Two pins align a robot's tool plate. The first fixes its position; this one, 50 mm away, may fix only its angle.
- Across the line joining the pins: play of 0.045 mm at most in a 4.5 H7 bush, 9 mm deep.
- Along that line: the bush may lie 0.03 mm off either way, and the pin must still enter freely.
- Seat: a through hole of 5.500 to 5.508 mm in a 12.5 mm aluminium plate. Anything wider than the bush stays below the plate's face.
- Load: 500 N across the line, up to 2 mm above the face.
- Entry from 0.8 mm off, with the plate slightly tilted.
- -35 to 80 °C, three million couplings, 400 pins a year.

A full round pin has only 0.015 mm of play each way, half of what the bush's error needs. So the working end, 4.47 mm across, gets four flats, each 1.7 mm from the axis and facing 30 degrees off the line of the pins. Two lands about 1.5 mm wide remain across the line. They hold the angle, and let the pin shift about 0.04 mm along it.

The flats end at the shoulder in a 0.76 mm radius, which avoids a sharp notch where bending is greatest. In the loaded direction the flats take nothing from the pin's depth; only the grinding relief does, down to 4.1 mm.

Full size ends 2 mm above the shoulder, and lasts for 1.1 mm above the relief; from there the pin eases to 4.1 mm, then a cone runs to 2.4 mm for entry. The shank is 10 mm long and at most 5.524 mm, a press fit, with a tapered start.

It is O1, turned, milled while soft, then hardened and ground. An R0.5 relief frees the wheel at the shoulder.

The part in build123d (millimetres):

```python
"""Diamond pin. The round pin with four flats; its two lands lie on y, across the line of the pins.

z = 0 is the shoulder, which is pressed to 0.1 below the plate's face.
"""

from math import radians, tan
from build123d import *

RELIEF_R = 0.5
PIN_BUSH, PIN_H, PIN_TIP_D, PIN_TAPER, PIN_BORE = 4.5, 7.7, 2.4, 1.6, 5.5
PIN_SHANK, PIN_TIGHT, PIN_LEAD, PIN_LEAD_ANGLE = 10, 0.024, 0.8, 15  # H6/s5 in the body, which stays tight when warm
PIN_PLAY = 0.03
PIN_LAND, PIN_NOSE_D = 2, 4.1  # full size only this high, then eased up to the cone, so that a tilted plate can't jam
PIN_NECK_D = 4.1  # grinding relief at the shoulder
PIN_D, PIN_SHANK_D = PIN_BUSH - PIN_PLAY, PIN_BORE + PIN_TIGHT
DIAMOND_FLAT, DIAMOND_ANGLE = 1.7, 30  # four flats, from the axis; lands turned across the line of the pins
DIAMOND_ROOT_R = 0.76  # at the foot of the flats


def make_round_pin():
    shank_r = PIN_SHANK_D / 2
    with BuildPart() as pin:
        with BuildSketch(Plane.XZ):
            Polygon((0, -PIN_SHANK), (shank_r - PIN_LEAD * tan(radians(PIN_LEAD_ANGLE)), -PIN_SHANK),
                    (shank_r, PIN_LEAD - PIN_SHANK), (shank_r, 0), (PIN_NECK_D / 2 + RELIEF_R, 0), (PIN_D / 2, RELIEF_R), (PIN_D / 2, PIN_LAND),
                    (PIN_NOSE_D / 2, PIN_H - PIN_TAPER), (PIN_TIP_D / 2, PIN_H), (0, PIN_H), align=None)
            # Grinding relief at the shoulder
            with Locations((PIN_NECK_D / 2 + RELIEF_R, RELIEF_R)):
                Circle(RELIEF_R, mode=Mode.SUBTRACT)
        revolve(axis=Axis.Z)
    return pin.part


with BuildPart() as pin:
    add(make_round_pin())
    for angle in (DIAMOND_ANGLE, -DIAMOND_ANGLE, 180 + DIAMOND_ANGLE, 180 - DIAMOND_ANGLE):
        with BuildSketch(Plane.XZ.rotated((0, 0, angle))):
            with Locations((DIAMOND_FLAT, 0)):
                RectangleRounded(PIN_D, 2 * PIN_H, DIAMOND_ROOT_R, align=Align.MIN)
        extrude(amount=PIN_D, both=True, mode=Mode.SUBTRACT)

result = pin.part
```
